This is the middle member of a two-axis gimbal that lets a small rocket engine swing 9° each way about x and y. The datum is the point where the axes cross.

- Inside: the engine's mount, 124 mm across and 20 mm thick, with two arms along y that end in flat faces at ±70 mm. It turns about y on two spherical bearings (8 mm bore, 16 mm outside, outer ring 5 mm wide) centred at y = ±74 mm, which this part holds. Their pivot screws have 12.8 mm heads and go in from outside.
- Outside: fixed bearings on x, whose balls end at ±88 mm. Their pivot screws have 11 mm of M6 thread and enter this part.
- A fixed plate lies 38.65 mm below the axes.
- Thrust 1,340 N, square to both axes.
- Needed: 2 a year.

Thrust enters at two points and leaves at two others a quarter turn away, so the ring bends between them. With 670 N a pivot and a mean radius of 81 mm, the moment is 670 × 0.081 / 2 = 27 N m. A 25.4 mm thick ring of 6061-T6 takes that at about 19 MPa, even through the bearing seats.

I mill it from plate: 180 mm outside with four flats at 88 mm, and a 148 mm bore. On y the inside is flat at 70.5 mm, which clears the mount's faces by 0.5 mm and leaves 17.5 mm for each bearing. The ring is then stood up and the seats are bored from outside to 15.97 mm, a press fit, down to a 1 mm lip. The pivot screw follows through the same bore, and its head stays inside. On x the wall is 14 mm, enough for the whole M6 thread.

CAD program (FreeCAD, mm):

```python
"""Gimbal ring."""

import math

import FreeCAD as App
import Part
from FreeCAD import Vector

MOUNT_FLAT = 70
GIMBAL_RING_D, GIMBAL_RING_BORE, GIMBAL_RING_T, GIMBAL_FLAT = 180, 148, 25.4, 88
LEAD_IN = 0.5
SWIVEL_SEAT = 15.97


def drill(origin, normal, d, depth):
    return [Part.makeCylinder(d / 2, depth, origin, -normal)]


def countersink(origin, normal, d, mouth):
    depth = (mouth - d) / 2
    return [Part.makeCone(mouth / 2, d / 2, depth, origin, -normal)]


def seat(origin, normal, d, depth):
    """A bore with a lead-in."""
    return drill(origin, normal, d, depth) + countersink(origin, normal, d, d + 2 * LEAD_IN)


def bearing_pocket(origin, normal, depth):
    """Seat of a GE8 spherical bearing, on a lip 1 mm thick."""
    return seat(origin, normal, SWIVEL_SEAT, depth - 1) + drill(origin, normal, 14, depth)


def opening(r, flat, fillet):
    """A round bore with a flat at each y end and filleted corners."""
    z = -GIMBAL_RING_T / 2
    cy = flat - fillet
    cx = math.sqrt((r - fillet) ** 2 - cy ** 2)
    start = math.atan2(cy, cx)
    middle = (start + math.pi / 2) / 2
    ax, ay = r * math.cos(start), r * math.sin(start)
    mx, my = cx + fillet * math.cos(middle), cy + fillet * math.sin(middle)
    edges = []
    for side in (1, -1):
        a = Vector(side * ax, -side * ay, z)
        b = Vector(side * ax, side * ay, z)
        c = Vector(side * cx, side * flat, z)
        d = Vector(-side * cx, side * flat, z)
        e = Vector(-side * ax, side * ay, z)
        edges += [
            Part.Arc(a, Vector(side * r, 0, z), b).toShape(),
            Part.Arc(b, Vector(side * mx, side * my, z), c).toShape(),
            Part.LineSegment(c, d).toShape(),
            Part.Arc(d, Vector(-side * mx, side * my, z), e).toShape(),
        ]
    return Part.Face(Part.Wire(edges)).extrude(Vector(0, 0, GIMBAL_RING_T))


inside = MOUNT_FLAT + 0.5
ring = Part.makeCylinder(GIMBAL_RING_D / 2, GIMBAL_RING_T, Vector(0, 0, -GIMBAL_RING_T / 2))
ring = ring.common(Part.makeBox(2 * GIMBAL_FLAT, 2 * GIMBAL_FLAT, GIMBAL_RING_T,
                                Vector(-GIMBAL_FLAT, -GIMBAL_FLAT, -GIMBAL_RING_T / 2)))
ring = ring.cut(opening(GIMBAL_RING_BORE / 2, inside, 12))
for side in (-1, 1):
    tools = bearing_pocket(Vector(0, side * GIMBAL_FLAT, 0), Vector(0, side, 0), GIMBAL_FLAT - inside)
    tools += drill(Vector(side * GIMBAL_FLAT, 0, 0), Vector(side, 0, 0), 6, 18)
    for tool in tools:
        ring = ring.cut(tool)

result = ring.removeSplitter()
Part.show(result)
```
